- Clamps a round circuit board on a ledge in an aluminium housing, and joins the board's ground rim electrically to that housing.
- Datum: the board's exposed face. The board is 14.3 mm across and bare copper at its rim.
- Housing: internal thread M15 × 0.5, starting below the datum. Its mouth is 3.3 mm above the datum in one place of use and 4.0 mm in the other. Nothing may stand out of the mouth.
- The middle of the board carries a contact or spring 5.5 mm across, at battery potential, which must stay well clear.
- Worst load: 50 N pushing the board toward this part, from a thumb on a switch.
- Current about 1 A; damp air.
- Fitted from the mouth side, with no access from behind.
- Two per product: 200,000 a year.

Clamping and conducting come together in one solid threaded ring of brass C360. This brass cuts freely and needs no plating here. The ring is turned and threaded from tube in one chucking, then slotted and tumbled.

It is 3 mm long, so it lies 0.3 mm below the shallower mouth, and one ring serves both places. Its flat face bears on the board from the 12 mm bore out to the 14.3 mm rim, a contact band 1.15 mm wide. The bore leaves 3.25 mm round the live part in the middle.

The ends of the thread are chamfered by 0.35 mm, so the fine pitch starts cleanly. That leaves 2.3 mm of full thread. Under 50 N its shear stress is about 50 / (π × 15 × 2.3 × 0.5) = 1 MPa.

A slot 1.5 mm wide and 1 mm deep crosses the outer face. It gives a key two places to turn the ring from the mouth.

The model, in FreeCAD:

```python
"""Contact ring. Its plain face bears on a board's bare rim; a key turns it by the two slots."""

import FreeCAD as App
import Part
from FreeCAD import Vector

ring_d, ring_pitch, ring_bore, ring_len, slot_w, slot_depth = 15, 0.5, 12, 3, 1.5, 1

ring = Part.makeCylinder(ring_d / 2, ring_len)
rims = [e for e in ring.Edges if isinstance(e.Curve, Part.Circle)]
ring = ring.makeChamfer(0.7 * ring_pitch, rims)
ring = ring.cut(Part.makeCylinder(ring_bore / 2, ring_len))

slots = Part.makeBox(
    2 * ring_d, slot_w, 2 * slot_depth, Vector(-ring_d, -slot_w / 2, ring_len - slot_depth)
)

result = ring.cut(slots)
Part.show(result)
```
